- The user turns this part with finger and thumb to set a divider. It travels along an M3 × 0.5 screw.
- Datum: the flat face of a collar, 5.8 mm across, that slides on the same screw. The face has a 90° countersink, 4.8 mm across at the datum, around a 3.1 mm bore. The part must centre itself there.
- With the tool wide open, an end stop on the screw lies 16.2 mm from the datum.
- A spring keeps it pressed on the collar with 4 to 7 N; hard use raises that to 31 N.
- 24° of turn moves the divider's tips 0.1 mm, and the whole range takes 109 turns. It should be easy to turn finely and to spin.
- The shop makes 3,000 a year.

Fine setting wants a large rim, so the grip is a disc 10 mm across: 24° of turn is then 2 mm under the finger. The disc is 3 mm thick, with 36 straight flutes 0.2 mm deep. I turn it from C360 brass rod that is bought with the knurl drawn on, so the disc keeps the rod's size and needs no knurling.

A 5.8 mm barrel, 8.3 mm long and flush with the collar, holds the disc away from the leg so that fingers can get round it.

The barrel ends in a 90° cone, 5 mm at its base and 0.7 mm long. It seats in the countersink with the shoulder 0.1 mm clear, so the nut centres itself.

Only 7.3 mm is threaded, ample for 31 N; the first 4 mm of the barrel carries no thread, which shortens the tapping. At 11.3 mm from shoulder to end, it leaves 4.8 mm before the end stop.

The part in FreeCAD (millimetres):

```python
"""Nut. Its shoulder is at z = 0, 0.1 mm clear of the collar's face, and z runs away from the collar."""

import math

import FreeCAD as App
import Part
from FreeCAD import Vector

THREAD = 3
COLLAR_D = 5.8
NUT_D, NUT_T, NUT_CHAMFER, BARREL_D, BARREL_L = 10, 3, 0.5, COLLAR_D, 8.3
NUT_L = BARREL_L + NUT_T
FLUTES, FLUTE_DEPTH = 36, 0.2                           # straight knurl
CONE_D = 5
CONE_L = 0.7
RELIEF_D, RELIEF_L = 3.2, 4                             # the barrel's mouth is drilled clear of the thread


def flute_corners():
    """The crests and roots of the nut's straight knurl."""
    corners = []
    for k in range(2 * FLUTES):
        r, a = NUT_D / 2 - FLUTE_DEPTH * (k % 2), math.pi / FLUTES * k
        corners.append((r * math.cos(a), r * math.sin(a)))
    return corners


points = [Vector(x, y, -NUT_L) for x, y in flute_corners()]
knurl = Part.Face(Part.makePolygon(points + points[:1])).extrude(Vector(0, 0, 3 * NUT_L))
bore = Part.makeCylinder(THREAD / 2, 4 * NUT_L, Vector(0, 0, -2 * NUT_L))
relief = Part.makeCylinder(RELIEF_D / 2, 2 * RELIEF_L, Vector(0, 0, -RELIEF_L))

# the head's two chamfers run on until they meet, outside the knurl
profile = [Vector(x, 0, z) for x, z in [
    (0, -CONE_L), (CONE_D / 2 - CONE_L, -CONE_L), (CONE_D / 2, 0), (BARREL_D / 2, 0),
    (BARREL_D / 2, BARREL_L),
    (NUT_D / 2 - NUT_CHAMFER, BARREL_L),
    (NUT_D / 2 - NUT_CHAMFER + NUT_T / 2, BARREL_L + NUT_T / 2),
    (NUT_D / 2 - NUT_CHAMFER, NUT_L),
    (0, NUT_L),
]]
nut = Part.Face(Part.makePolygon(profile + profile[:1])).revolve(Vector(0, 0, 0), Vector(0, 0, 1), 360)
nut = nut.common(knurl).cut(bore).cut(relief)

result = nut
Part.show(result)
```
